- Keeps water away from three contact pairs, and each pair apart from the others, where a tether plug meets an underwater drone.
- Datum: the plug's flat face, z = 0. The part sits there and goes on and off with the plug.
- Fully screwed down, the plug's face stands 2.4 mm from the floor of a round recess, 24 mm across; metal contacts set this gap.
- The contacts are 4 mm across, at radius 7.6, 120° apart.
- A screw with a 7 mm washer occupies the centre.
- Between the contacts stand three feet of the plug, each 50° wide, from radius 9.4 outward.
- 24 V between contacts, 1 MPa of fresh or salt water, some sand. 2,000 a year.

One gasket round all three contacts would let a trapped drop bridge them at 24 V. So each contact gets its own collar.

The collars are 3 mm high in a gap of 2.4 mm, which squeezes them by 20%. The metal contacts stop the plug, so the user can't crush the rubber by overtightening. Each collar is about 7.6 mm outside and 4.6 mm inside. That clears the 4 mm contact and leaves a wall of about 1.5 mm. Rubber doesn't compress in volume, but the pad fills less than half of the recess, so the collars can bulge.

A web 1 mm thick joins them, so that one piece is bonded in place at the right pitch. It is 17.4 mm across, inside the feet, with an 8.6 mm hole for the screw's washer.

Chloroprene bears salt water and sunlight and bonds well. The mould parts at the pad's back, so no flash line crosses a sealing face.

The part in CadQuery (millimetres):

```python
"""Sealing pad. Bonded to the plug. A collar seals round each contact and is squeezed by 20% when these meet; it fills less than half of the recess."""

import math
import cadquery as cq

CONTACT_R = 7.6
CONTACT_ANGLES = (30, 150, 270)
PAD_THICK, PAD_COLLAR, PAD_WEB = 3, (7.6, 4.6), (17.4, 8.6, 1)  # a collar's outside and bore; the web's outside, bore and thickness


def tan(angle):
    return math.tan(math.radians(angle))


def polar(radius, angle):
    return radius * math.cos(math.radians(angle)), radius * math.sin(math.radians(angle))


def turned(*profile):
    """A solid of revolution about z, from its corners (radius, z)."""
    return cq.Workplane("XZ").polyline(profile).close().revolve(360, (0, 0), (0, 1))


def post(diameter, foot, top):
    """A boss or pin along z, which has this diameter at its top and grows toward its foot."""
    return turned((0, foot), (diameter / 2 + abs(top - foot) * tan(1), foot), (diameter / 2, top), (0, top))


CONTACTS = [polar(CONTACT_R, a) for a in CONTACT_ANGLES]

outside, bore, thick = PAD_WEB
pad = cq.Workplane("XY").circle(outside / 2).circle(bore / 2).extrude(-thick)
for x, y in CONTACTS:
    pad = pad.union(post(PAD_COLLAR[0], 0, -PAD_THICK).translate((x, y, 0)))
for x, y in CONTACTS:
    pad = pad.cut(post(PAD_COLLAR[1], -PAD_THICK, 0).translate((x, y, 0)))

result = pad
```
